Purpose: to keep a thin perforated air screen straight. The screen is 1 mm steel, 1,298 long and 514 high, and is held only at its two ends, by screws 1,270 mm apart. Air pushes it forward with about 12 Pa, 8 N in all. One stiffener goes along the back of its top edge and an identical one along the bottom.

Measured from the screen's back face and its lower edge: a fixed wall stands 19 mm behind. A spill lip of the worktop fills the space from 3 mm behind the screen back to that wall, up to 9 mm above the edge. The outermost holes begin 9.6 mm from the edge; cover as little of them as you can. The stiffener must not show from the front. It is wiped with ethanol now and then. Quantity: 1,200 a year.

Left alone, even an unperforated 1 mm sheet would bow by more than 20 mm over 1,270 under 8 N. An angle along each edge cures that: with half the load, 4 N, it sags about 0.6 mm by itself.

The angle is bent from 1.2 mm DC01, welded behind the screen and coated with it. Its upright leg is 16 deep, which leaves 3 mm to the wall behind. That leg has to pass above the spill lip, so the foot is 12 wide and the leg's lower face runs 10.8 mm from the edge, 1.8 above the lip. The foot itself is thin enough to slip in front of the lip.

The price is that the foot covers 2.4 mm of the outermost 6 mm holes. The length of 1,290 stops 4 mm short of the screen at each end.

The model, in build123d:

```python
"""Diffuser rib: the screen's stiffener, drawn lying on its foot.

The screen's back face is at z = 0 and its edge at y = 12; z points away from the screen, y toward that edge.
"""

from itertools import pairwise
from build123d import *

WIDTH = 1460
WALL = 80
INSIDE = WIDTH - 2 * WALL
T = 1.2
DIFFUSER_L = INSIDE - 2
MESH_RIB = 12  # from the diffuser's edges to its ribs


def beside(points, d):
    """The line through the points, moved d to its left."""
    p = [Vector(q) for q in points]
    left = [(b - a).normalized().rotate(Axis.Z, 90) for a, b in pairwise(p)]
    return [q + (u + v) * d / (1 + u.dot(v)) for q, u, v in zip(p, left[:1] + left, left + left[-1:])]


def folded(points, length, plane=Plane.YZ, t=T, radii=None):
    """A sheet bent along the points, with the metal on their left."""
    with BuildPart() as sheet:
        with BuildSketch(plane):
            with BuildLine():
                FilletPolyline(beside(points, t / 2), radius=[r + t / 2 for r in radii or [t] * (len(points) - 2)])
            trace(line_width=t)
        extrude(amount=length / 2, both=True)
    return sheet.part


length = DIFFUSER_L - 8
foot = MESH_RIB
depth = 16

result = folded([(0, depth), (0, 0), (foot, 0)], length)
```
